A scroll chuck of 80 mm needs a second jaw set for large work. This one serves guide 4. Lengths run outward from the jaw's inner end, heights from the underside of its teeth.
- Holds discs and bar from 25 to 60 mm across on their outside, with a seat behind the work. The inner end moves between 1 and 12 mm from the chuck's axis.
- Slides in a 12 mm guide whose ribs leave 7.2 mm between heights 5 and 11.5 mm. The chuck's face is at height 15 mm.
- Driven by a spiral of 5 mm pitch with a 2.4 mm ridge, 2.3 mm of it in mesh. One tooth is centred at 7.5 mm, the rest at the pitch, with two or more always engaged.
- Up to 5.3 kN of grip.
- Recognisable as number 4. Annual need 2,000, in chips and coolant mist.

With only 11 mm of travel, one gripping face covers 22 mm of diameter. Two faces are therefore set 11 mm apart, at 10.5 and 21.5 mm from the inner end. They take 23 to 45 mm and 45 to 67 mm without a gap.

The jaw climbs outward: 18 mm high at the inner end, then 24.5, then 31. Each lower level is the seat behind the work, and the lowest is 3 mm clear of the chuck's face. The gripping faces are hollow, with radii of 24 and 34 mm. Both exceed the largest work they hold, so contact stays in the middle of the jaw. Two grooves in each face improve the bite.

42CrMo4 is milled, hardened and then ground on sides, grooves and steps. Five curved teeth sit from 7.5 to 27.5 mm. Two of them carry 5.3 kN at about 104 MPa in shear. Four dots underneath give the number.

The part in build123d (millimetres):

```python
"""Reverse jaw 4."""

from functools import cache
from math import pi, radians, sqrt, tan
from build123d import *

SPIRAL_PITCH = 5
JAW_L, JAW_W, JAW_NECK, JAW_LAND, JAW_END_R = 32, 11.96, 7, 1.8, 20
JAW_ROOT = 2.5
JAW_GROOVE = (4.98, 11.52)
JAW_STEPS, JAW_LEVELS = (10.5, 21.5), (18, 24.5, 31)
STEP_R, REVERSE_STEP_R = (12, 22), (24, 34)
SERRATION_W, SERRATION_DEPTH, SERRATION_Z, NOSE_SERRATION_Z = 1.8, 1, (0.4, 3.7), (16, 21, 26)
JAW_TEETH, FIRST_TOOTH, TOOTH_W, TOOTH_OUTER_R, TOOTH_INNER_R = 5, 0.75 * SPIRAL_PITCH, 2.4, 13, 28
MARK_D = 1.2
MARK_PITCH = 2.2
JAW_MARK_X = 30.3
JAW_MARK_DEPTH = 0.2


def outline(points, plane=Plane.XY):
    with BuildSketch(plane, mode=Mode.PRIVATE) as sketch:
        with BuildLine():
            Polyline(*points, close=True)
        make_face()
    return sketch.sketch


def drill_point(d):
    return d / 2 / tan(radians(70))


@cache
def drilled(d, depth):
    """A blind hole along -z."""
    with BuildPart(mode=Mode.PRIVATE) as hole:
        revolve(outline([(0, 0), (d / 2, 0), (d / 2, -depth), (0, -depth - drill_point(d))], Plane.XZ), Axis.Z)
    return hole.part


BOTTOM = (Align.CENTER, Align.CENTER, Align.MIN)
SPIRAL_OFFSET = SPIRAL_PITCH / (2 * pi)


def across(x, r, y=0, half=JAW_W / 2 + 1):
    """Three points of an arc across a jaw, from -y to +y, that is furthest from the nose at (x, y)."""
    return [(x - r + sqrt(r * r - (v - y) ** 2), v) for v in (-half, 0, half)]


def between(near, far, z):
    """The face between two arcs across a jaw."""
    with BuildSketch(Plane.XY.offset(z), mode=Mode.PRIVATE) as strip:
        with BuildLine():
            for arc in (near, far):
                ThreePointArc(*arc)
            for end in (0, 2):
                Line(near[end], far[end])
        make_face()
    return strip.sketch


def tooth_middles(number):
    return [FIRST_TOOTH + (k + (number - 1) / 4) * SPIRAL_PITCH for k in range(JAW_TEETH)]


def tooth_flanks(x):
    return across(x - TOOTH_W / 2, TOOTH_INNER_R, SPIRAL_OFFSET), across(x + TOOTH_W / 2, TOOTH_OUTER_R, SPIRAL_OFFSET)


def jaw_marks(number):
    return [(JAW_MARK_X, (dot - (number - 1) / 2) * MARK_PITCH) for dot in range(number)]


def jaw_steps(reverse):
    """Each step's place, radius, floor and top."""
    levels = list(zip(JAW_LEVELS, JAW_LEVELS[1:]))
    return [(x, r, *z) for x, r, z in zip(JAW_STEPS, REVERSE_STEP_R if reverse else STEP_R, levels if reverse else levels[::-1])]


JAW_BEVEL = (JAW_W - JAW_LAND) / 2
number = 4
reverse = True

up = (0, 0, 1)
with BuildSketch(mode=Mode.PRIVATE) as plan:
    with BuildLine():
        end = across(JAW_L, JAW_END_R, half=JAW_W / 2)
        ThreePointArc(*end)
        Polyline(end[2], (JAW_BEVEL, JAW_W / 2), (0, JAW_LAND / 2), (0, -JAW_LAND / 2), (JAW_BEVEL, -JAW_W / 2), end[0])
    make_face()
with BuildPart(mode=Mode.PRIVATE) as piece:
    with Locations((0, 0, JAW_ROOT)):
        Box(JAW_L, JAW_W + 2, JAW_LEVELS[-1] - JAW_ROOT, align=(Align.MIN, Align.CENTER, Align.MIN))
    for x in tooth_middles(number):
        extrude(between(*tooth_flanks(x), 0), amount=JAW_ROOT, dir=up)
    extrude(plan.sketch, amount=JAW_LEVELS[-1], dir=up, mode=Mode.INTERSECT)
    with Locations(*[(JAW_L / 2, side * (JAW_NECK + JAW_W) / 2, JAW_GROOVE[0]) for side in (-1, 1)]):
        Box(JAW_L + 2, JAW_W, JAW_GROOVE[1] - JAW_GROOVE[0], align=BOTTOM, mode=Mode.SUBTRACT)
    into, clear = (1, across(-2, JAW_L)) if reverse else (-1, across(JAW_L + 3, JAW_L))
    for x, r, floor, top in jaw_steps(reverse):
        extrude(between(across(x, r), clear, floor), amount=JAW_LEVELS[-1], dir=up, mode=Mode.SUBTRACT)
        for z in SERRATION_Z:
            extrude(between(across(x + into * SERRATION_DEPTH, r + into * SERRATION_DEPTH), clear, floor + z), amount=SERRATION_W, dir=up, mode=Mode.SUBTRACT)
    with Locations(*[Location((x, y, JAW_ROOT), (180, 0, 0)) for x, y in jaw_marks(number)]):
        add(drilled(MARK_D, JAW_MARK_DEPTH), mode=Mode.SUBTRACT)
    if not reverse:
        with Locations(*[(0, 0, z) for z in NOSE_SERRATION_Z]):
            Box(2 * SERRATION_DEPTH, JAW_W, SERRATION_W, align=BOTTOM, mode=Mode.SUBTRACT)

result = piece.part
```
